- Purpose: hold a drone's autopilot, radio and power board in the bottom of its hull.
- Datum: hull centre; x across, y aft.
- Supports: four hull posts with M3 threads at (±49.5, ±84). Pillars for the battery screw down through the tray into them and press on it with up to 60 N each.
- Power board: 84 × 76 mm, centred, on 8 mm pillars at (±18, ±33). It runs warm, and pins stand out below it.
- Autopilot: 77 × 46 mm at y = −80, 73 g. Radio: 70 × 55 mm at y = 82, 74 g, giving off 8 W. Both are held by adhesive pads.
- Leads must pass from above to below between the board and each unit.
- Room: 109.8 mm between the hull's ribs, 234 mm along.
- Touchdown: 82 m/s².
- 500 a year.

The units weigh little: at 82 m/s² the radio pushes with 6 N. The battery's load only squeezes the tray between post and pillar. A flat 1.5 mm sheet is enough, and phenolic laminate insulates under the board's pins. Routing cuts it whole, without tooling.

It measures 108 × 226 mm, which leaves 0.9 mm to the ribs on each side. A 76 × 50 mm opening lets air reach the power board from below. Openings of 48 × 28 mm do the same under autopilot and radio and still leave a frame for their adhesive pads.

Two slots, 50 × 10 mm at y = ±47, pass the leads. Between slot and middle opening stays a bar 17 mm wide, and the board's screws stand in it. Openings have corners of 4 or 8 mm, so that no sharp notch starts a crack.

CAD program (OpenSCAD, mm):

```openscad
// Avionics tray.

$fn = 96;

M3_CLEAR = 3.4;
TRAY_POSTS = [for (x = [-49.5, 49.5], y = [-84, 84]) [x, y]];
PLATE_T = 1.5;
INSIDE_R = 4;
TRAY = [108, 226];
AUTOPILOT_Y = -80;
RADIO_Y = 82;
BOARD_HOLES = [36, 66];
TRAY_PORT = [50, 10];
TRAY_PORT_Y = 47;

function grid(pitch) =
    [for (x = [-1, 1], y = [-1, 1]) [x * pitch.x / 2, y * pitch.y / 2]];

module rounded_rect(size, r) {
    offset(r = r)
        square([size.x - 2 * r, size.y - 2 * r], center = true);
}

module holes(spots, d) {
    for (p = spots)
        translate(p)
            circle(d = d);
}

linear_extrude(height = PLATE_T)
    difference() {
        rounded_rect(TRAY, 2 * INSIDE_R);
        for (y = [-TRAY_PORT_Y, TRAY_PORT_Y])
            translate([0, y])
                rounded_rect(TRAY_PORT, INSIDE_R);
        rounded_rect([76, 50], 2 * INSIDE_R);  // air under the power board
        for (y = [AUTOPILOT_Y, RADIO_Y])
            translate([0, y])
                rounded_rect([48, 28], 2 * INSIDE_R);
        holes(TRAY_POSTS, M3_CLEAR);
        holes(grid(BOARD_HOLES), M3_CLEAR);
    }
```
